This panel closes the left side of a storage robot's body and wraps 50 mm round its rear corner. Site staff must get it off with the wheels on.

Datum: body centre on the track floor; x outward to the left, y forward, z up. In mm:
- Outer face at x 329, rear face at y -229.
- Rim above: a downward slot, x 325.5 to 329.5, z 405 to 411, continuing round the rear. The rim's outer faces are at x 333 and y -233.
- Sill below: top z 35, outer face x 326.3; it moves up and down with the hubs.
- Two 58 mm hubs pass through at y ±185, z 65, and move 20 up and down. At the front corner, behind the panel, a belt reaches z 121. The wheels' inner faces are at x 332, their tops at z 130.
- A rear wheel, just as high, stands behind our rear corner: inner face y -232, reaching out to x 300.
- Rear cover: outer face y -227.5, M3 thread at x 316, z 45. The fixed sill below it is flush with it, top z 35.
- Front cover: its side return starts at y 208, flush with ours. An M3 screw comes through it at x 316, z 145; its inner face is at y 226.

It takes knocks and dust indoors. 2,000 a year.

Removal with the wheels on decides the shape. The top edge stands 5 mm up in the rim's slot, and the panel hangs 1.2 mm outside the sill. With two screws out it drops 6 mm past the sills. Its top then leans 6 mm out and 6 mm back, clear of the rim on both sides, and it lifts about 100 mm from behind the wheels. Last, it slides 20 mm back, which draws its standoff out from behind the front cover's side return, and comes away.

I use 1.5 mm 5052 aluminium, laser-cut and folded, then powder coated. Two bends do the work: the rear corner, which also stiffens the panel, and a 20 mm flange turned inward at the front.

The hub openings are 62 mm wide, 2 mm clear each side. The front one runs out through our front edge, and the front cover has its last 8 mm. Both run from the lower edge to z 116, so the hubs can rise 20 mm and the panel can pass over them. The flange starts at z 130, above the raised belt at that corner.

A 3.4 mm hole at the rear corner takes one screw into the rear cover. At the front a 20 mm standoff, pressed into the flange, reaches the front cover and takes the other. The front edge stops at y 207.5, leaving a 0.5 mm seam.

CAD program (FreeCAD, mm):

```python
"""Left cover. Here x points to the right, so the panel lies at negative x."""

import FreeCAD as App
import Part
from FreeCAD import Vector

BODY_X, BODY_Y = 329, 229  # outer faces of the side covers
COVER_T, COVER_TOP, CORNER_STRIP, FRONT_STRIP, SEAM = 1.5, 410, 50, 20, 0.5
END_Y = BODY_Y - COVER_T  # outer faces of the rear and front covers, and of their sills
SILL_TOP = 35
COVER_BOTTOM = SILL_TOP + SEAM
WHEEL_D = 130
AXLE_Z = WHEEL_D / 2
Y_AXLE = 185
CORNER_SCREW_X, REAR_CORNER_Z, FRONT_CORNER_Z, COVER_FLANGE = 316, 45, 145, (130, 290)
HUB_NOSE_D = 58
SHIFT = 20
STANDOFF_HOLE = 4.2
CLEAR = {3: 3.4, 4: 4.5, 5: 5.5, 6: 6.6, 8: 9}


def fold(points, thickness, radius, start, end):
    """Sheet with one square bend: points are the end, corner and end of its middle line in XY; it runs from start to end along z."""
    a, corner, b = [Vector(px, py, start) for px, py in points]
    u, v = (a - corner).normalize(), (b - corner).normalize()
    middle = radius + thickness / 2
    centre = corner + (u + v) * middle
    inward = (u + v).normalize()
    sides = []
    for r in (radius, radius + thickness):
        sides.append([a + v * (middle - r), centre - v * r, centre - inward * r, centre - u * r, b + u * (middle - r)])
    p, q = sides
    section = Part.Face(Part.Wire([
        Part.LineSegment(p[0], p[1]).toShape(),
        Part.Arc(p[1], p[2], p[3]).toShape(),
        Part.LineSegment(p[3], p[4]).toShape(),
        Part.LineSegment(p[4], q[4]).toShape(),
        Part.LineSegment(q[4], q[3]).toShape(),
        Part.Arc(q[3], q[2], q[1]).toShape(),
        Part.LineSegment(q[1], q[0]).toShape(),
        Part.LineSegment(q[0], p[0]).toShape(),
    ]))
    return section.extrude(Vector(0, 0, end - start))


HUB_GAP = HUB_NOSE_D / 2 + 2


def hub_notches(x, depth, centres, rise=0):
    """Open to the cover's lower edge, and hidden by the wheels."""
    notches = []
    top = AXLE_Z + rise
    for s in centres:
        a, b = Vector(x, s - HUB_GAP, 0), Vector(x, s + HUB_GAP, 0)
        c, d = Vector(x, s + HUB_GAP, top), Vector(x, s - HUB_GAP, top)
        profile = Part.Wire([
            Part.LineSegment(a, b).toShape(),
            Part.LineSegment(b, c).toShape(),
            Part.Arc(c, Vector(x, s, top + HUB_GAP), d).toShape(),
            Part.LineSegment(d, a).toShape(),
        ])
        notches.append(Part.Face(profile).extrude(Vector(depth, 0, 0)))
    return notches


def side_cover():
    """The right-hand cover: it wraps round the rear corner, and butts the front cover.

    It comes off with the wheels on: its two screws out, it drops past the sills, leans out and back from under the rim, is lifted from behind the wheels, and slides back out of the front cover.
    """
    x, rear, seam = BODY_X - COVER_T / 2, COVER_T / 2 - BODY_Y, END_Y - FRONT_STRIP
    low, high = COVER_FLANGE
    cover = fold([(BODY_X - CORNER_STRIP, rear), (x, rear), (x, seam)], COVER_T, COVER_T, COVER_BOTTOM, COVER_TOP)
    for notch in hub_notches(x - COVER_T, 2 * COVER_T, (-Y_AXLE, Y_AXLE), SHIFT):
        cover = cover.cut(notch)
    cover = cover.cut(Part.makeBox(2 * COVER_T, BODY_Y - seam + 5, high - low + 2 * COVER_T,
                                   Vector(x - COVER_T, seam - 5, low - COVER_T)))
    flange = fold([(x, seam - 5), (x, seam - COVER_T / 2), (CORNER_SCREW_X - 7, seam - COVER_T / 2)], COVER_T, COVER_T, low, high)
    cover = cover.fuse(flange).removeSplitter()
    for y, d, z in ((rear, CLEAR[3], REAR_CORNER_Z), (seam, STANDOFF_HOLE, FRONT_CORNER_Z)):
        cover = cover.cut(Part.makeCylinder(d / 2, 4 * COVER_T, Vector(CORNER_SCREW_X, y - 2 * COVER_T, z), Vector(0, 1, 0)))
    return cover


result = side_cover().mirror(Vector(0, 0, 0), Vector(1, 0, 0))
Part.show(result)
```
